Caps get lost in fields. Please tie the filler cap of a spraying drone to its tank, so that it hangs from the neck when open and still turns freely when being screwed.

Datum: centre of the cap's top face, heights along its axis. The cap is 116 mm across and 30 mm deep. On top is a boss with a groove, 22 mm in diameter and 2.5 mm wide, under a 26 mm head. The tank's neck is 102 mm in diameter; its thread stands out to 107 mm. Between the closed cap's lower edge and the point where the neck starts to flare, 30 to 34 mm down, is a free band.

Unscrewing takes up to 4.5 turns and lifts the cap 27 mm. Fitting should need no tools. Sun, crop chemicals, gloved hands. We need 2,000 a year.

If the tether stretches, it can be pulled on over both heads and needs no fastener. EPDM does that and stands sun and spray. It is compression moulded in one piece, round a loose plate that forms the space between its two rings.

The small ring has a 22.6 mm bore and stretches by 15% to pass the boss's 26 mm head. At 2 mm thick it lies loosely in the 2.5 mm groove, so the cap turns and the tether doesn't wind up. The large ring has a 102.6 mm bore, stretches by about 4% over the thread and rests on the neck 31 to 33 mm down, just below the closed cap.

A strap 12 mm wide and 2 mm thick joins them in a loop outside the cap. It has about 120 mm of free length, so it follows the 27 mm lift and lets the cap swing aside.

CAD program (CadQuery, mm):

```python
"""Cap tether. A ring on the cap's boss and a ring round the neck, joined by a loop."""

import cadquery as cq

CAP_D = 116
NECK_D = 102
TETHER_DROP, TETHER_LOOP = 33, 74
TETHER_GROOVE_D = 22


def ring(bore, outside, height, z=0):
    return cq.Workplane("XY", origin=(0, 0, z)).circle(outside / 2).circle(bore / 2).extrude(height)


loop_z = 1 - TETHER_DROP / 2
loop_r = TETHER_DROP / 2 + 1  # outside of the loop; the strap is 2 thick

strap = (
    cq.Workplane("XZ")
    .moveTo(-15, 2)
    .lineTo(-TETHER_LOOP, 2)
    .threePointArc((-TETHER_LOOP - loop_r, loop_z), (-TETHER_LOOP, -TETHER_DROP))
    .lineTo(-NECK_D / 2 - 1, -TETHER_DROP)
    .lineTo(-NECK_D / 2 - 1, 2 - TETHER_DROP)
    .lineTo(-TETHER_LOOP, 2 - TETHER_DROP)
    .threePointArc((-TETHER_LOOP - loop_r + 2, loop_z), (-TETHER_LOOP, 0))
    .lineTo(-15, 0)
    .close()
    .extrude(6, both=True)
)

result = (
    ring(TETHER_GROOVE_D + 0.6, 36, 2)
    .union(strap)
    .union(ring(NECK_D + 0.6, CAP_D, 2, -TETHER_DROP))
)
```
